Where wiring looms enter the booms of a robot arm, they must be held so that the moving loops outside do not pull on the wires inside. Two of these pieces close each of five openings, so ten are needed a year.

- The loom is taped to 17 mm diameter at the grip and passes through the centre of the opening, which is the datum.
- The opening is a slot of 44 x 24 mm in a flat seat. The seat is 54 mm long, in line with the slot.
- M4 threads or nuts lie 15 mm either way along the slot and 17 mm either way across it.
- The loom carries its plugs already, so the piece must go on from the side.
- Nothing may stand more than 7 mm above the seat.
- It works in vacuum.

A finished loom cannot be threaded through a closed ring, so the clamp is split across the slot into two identical halves. Together they measure 52 x 48 mm, which covers the slot by 4 mm at its ends and 12 mm at its sides.

The halves form a 16 mm hole round the 17 mm taping, and so squeeze it by 1 mm. A gap of 0.4 mm between them makes sure that they close on the loom before they meet each other. Two countersunk M4 screws hold each half. Their cones pull it inward as they tighten, and their heads stay flush with the 6.35 mm plate.

The outline is flat, so it is cut by laser from 6061-T6 plate. The holes are then drilled and countersunk in a jig, which keeps all ten alike. There a corner-rounding cutter also runs along both rims of the half hole; the half is turned over for the second.

Both rims of the half hole are rounded to 1 mm. The moving loop would work the loom against sharp ones until they cut through the taping to the wires. The rounding opens the hole to 18 mm at either face, wider than the 17 mm taping, and leaves 4.35 mm of the thickness to grip.

The model, in FreeCAD:

```python
"""Loom clamp."""

import math

import FreeCAD as App
import Part
from FreeCAD import Vector

CLEARANCE = {3: 3.4, 4: 4.5, 5: 5.5, 6: 6.6, 8: 9, 10: 11}
SUNK_HEAD = 2.24  # ISO 10642: head diameter over thread diameter


def facing_up(points, z):
    return [Vector(x, y, z) for x, y in points]


def drill(shape, places, d, depth):
    return shape.cut([Part.makeCylinder(d / 2, depth, p - Vector(0, 0, depth)) for p in places])


def countersink(shape, places, m, depth):
    shape = drill(shape, places, CLEARANCE[m], depth)
    height = (SUNK_HEAD - 1) * m / 2
    return shape.cut([Part.makeCone(m / 2, SUNK_HEAD * m / 2, height, p - Vector(0, 0, height)) for p in places])


LOOM_D = 16
LOOM_RIM_R = 1  # on both rims of the hole, which would else cut the taping as the loop moves
LOOM_CLAMP, LOOM_CLAMP_GAP, LOOM_CLAMP_SCREWS = (52, 48, 6.35), 0.4, [(15, -17), (15, 17)]  # both halves together; the screws of one


def make_loom_clamp():
    """Two close a way; their countersinks draw them onto the loom, which is taped there to 17."""
    length, width, thick = LOOM_CLAMP
    corner_r = 4
    x0, x1, y1 = LOOM_CLAMP_GAP / 2, length / 2, width / 2
    xc, yc = x1 - corner_r, y1 - corner_r
    k = corner_r * math.sqrt(0.5)
    y_loom = math.sqrt((LOOM_D / 2) ** 2 - x0 ** 2)

    outline = [
        Part.LineSegment(Vector(x0, -y1, 0), Vector(xc, -y1, 0)),
        Part.Arc(Vector(xc, -y1, 0), Vector(xc + k, -yc - k, 0), Vector(x1, -yc, 0)),
        Part.LineSegment(Vector(x1, -yc, 0), Vector(x1, yc, 0)),
        Part.Arc(Vector(x1, yc, 0), Vector(xc + k, yc + k, 0), Vector(xc, y1, 0)),
        Part.LineSegment(Vector(xc, y1, 0), Vector(x0, y1, 0)),
        Part.LineSegment(Vector(x0, y1, 0), Vector(x0, y_loom, 0)),
        Part.Arc(Vector(x0, y_loom, 0), Vector(LOOM_D / 2, 0, 0), Vector(x0, -y_loom, 0)),
        Part.LineSegment(Vector(x0, -y_loom, 0), Vector(x0, -y1, 0)),
    ]
    half = Part.Face(Part.Wire([c.toShape() for c in outline])).extrude(Vector(0, 0, thick))
    rims = [e for e in half.Edges if isinstance(e.Curve, Part.Circle) and abs(e.Curve.Radius - LOOM_D / 2) < 0.01]
    half = half.makeFillet(LOOM_RIM_R, rims)
    return countersink(half, facing_up(LOOM_CLAMP_SCREWS, thick), 4, thick)


result = make_loom_clamp()
Part.show(result)
```
